A walking robot's leg hangs from a drive that turns it about a vertical axis. Below, a second drive spreads it sideways. This part joins the two. The datum is the centre of the upper drive's output face, which looks down.

- Upper face: 17 mm disc, four 1.6 mm holes on a 12 mm circle, M3 screw head of 6.6 mm in the middle. Round the disc, a fixed ring of 26 mm outside diameter ends 0.1 mm above the datum and steadies what is screwed on.
- Spreading axis: fore and aft, 21.9 mm below the datum and 3.5 mm toward the robot's middle.
- On it, two like discs face forward and back, 37.2 mm apart over their faces. The front one is driven, the back one runs free.
- Between them sits the lower drive, 29.5 mm long fore and aft, 21 mm high, reaching 30.5 mm outward. It swings up by 27° and down by 10°.
- Loads: 18 N on one leg; 1.37 N m from either drive.
- The same part should serve left and right. 2,000 a year.

The lower drive needs holding at both ends, so the part is a fork: a crown on the upper disc and two legs over the lower ones. It is one strip of 1.21 mm 5052-H32, laser-cut and bent, as 2,000 a year does not justify a press tool.

At 27° the drive's upper edge stands 18.7 mm above its axis at the fork's outer edge, and the crown's underside is at 20.7 mm. The corners between crown and legs slope at 45° and come closer: the drive's square edge, 14.75 mm from the middle, passes them at 0.3 mm. The first fork off the brake is tried at 27° for this.

Turning the leg at 1.37 N m puts 1.37 / 0.0384 = 36 N sideways on each leg. Over 20.7 mm, a leg 21.5 mm wide sees about 8 MPa. Toward the axis the legs narrow to round ends of 8.8 mm radius, which cover the discs.

The lower drive loads the fork harder. It turns the front disc alone, so 1370 N mm comes up the front leg. The leg sees 15 MPa, but the 45° corner is twisted by 1370 × cos 45° = 969 N mm: 3 × 969 / (21.5 × 1.21²) = 92 MPa of shear, and 5052-H32 yields at about 110 MPa. The corner has a fifth in hand, but the crown beside it takes the whole 1370 N mm: 131 MPa, and it yields. The fixed ring does not help, as along the crown's edges, 10 and 11.5 mm from the middle, it ends at least 5 mm short of the corners.

So the fork as drawn misses this load. Its sheet must be 1.5 mm thick, which leaves 3 × 1370 / (21.5 × 1.5²) = 85 MPa in the crown and 60 MPa in the corner. Thicker corners would come closer to the lower drive, so `knee` in the program must also shrink from 5.8 to 5 mm; the drive's edge then passes them at 0.7 mm.

Each disc gets four 2.2 mm holes and a 7.5 mm hole for the screw head. Front and back are alike, so half a turn makes a left fork a right one.

CAD program (CadQuery, mm):

```python
"""Hip fork. The origin lies on the upper drive's axis, 18.6 mm above the brief's datum; z points up, y to the robot's back, x outward on the left leg. A horn is a drive's disc."""

import math
import cadquery as cq

SHEET = 1.21  # anodised 5052 sheet, bent at a radius of one thickness
HALF = SHEET / 2
CLEAR = 2.2
HORN_Z = (16, 18.6)
HORN_CIRCLE = 6  # radius
HORN_FACE = HORN_Z[1]
CENTRE_ROOM = 7.2
HIP_IN = 3.5
HIP_DROP = 40.5


def polar(r, degrees, about=(0, 0)):
    return about[0] + r * math.cos(math.radians(degrees)), about[1] + r * math.sin(math.radians(degrees))


def arch(side, bend):
    """The solid block under the sheet's middle line moved out by side, its bends rounded."""
    w, h = y + side, top + side
    k = knee + side * (1 - math.tan(math.radians(22.5)))
    return (
        cq.Workplane("YZ")
        .polyline([(-w, end - SHEET), (-w, h - k), (k - w, h), (w - k, h), (w, h - k), (w, end - SHEET)])
        .close()
        .extrude(14, both=True)
        .edges("|X")
        .edges("not <Z")
        .fillet(bend)
    )


def pivot_holes(body, plane, at, depth):
    """Cuts the holes over a horn."""
    return body.cut(
        cq.Workplane(plane, origin=at)
        .circle((CENTRE_ROOM + 0.3) / 2)
        .polarArray(HORN_CIRCLE, 45, 360, 4)
        .circle(CLEAR / 2)
        .extrude(depth, both=True)
    )


y, top, knee, r = HORN_FACE + HALF, -HORN_FACE - HALF, 5.8, 8.8
end = -HIP_DROP - r
start, middle, finish = [polar(r, a, (-HIP_IN, -HIP_DROP)) for a in (177, 260, 341)]

side_view = (
    cq.Workplane("XZ")
    .moveTo(-11.5, 0)
    .lineTo(-11.5, -27)
    .lineTo(*start)
    .threePointArc(middle, finish)
    .lineTo(10, -27)
    .lineTo(10, 0)
    .close()
    .extrude(22, both=True)
)

fork = arch(HALF, 2 * SHEET).cut(arch(-HALF, SHEET)).intersect(side_view)
fork = pivot_holes(fork, "XZ", (-HIP_IN, 0, -HIP_DROP), 22)
fork = pivot_holes(fork, "XY", (0, 0, top), SHEET)

result = fork
```
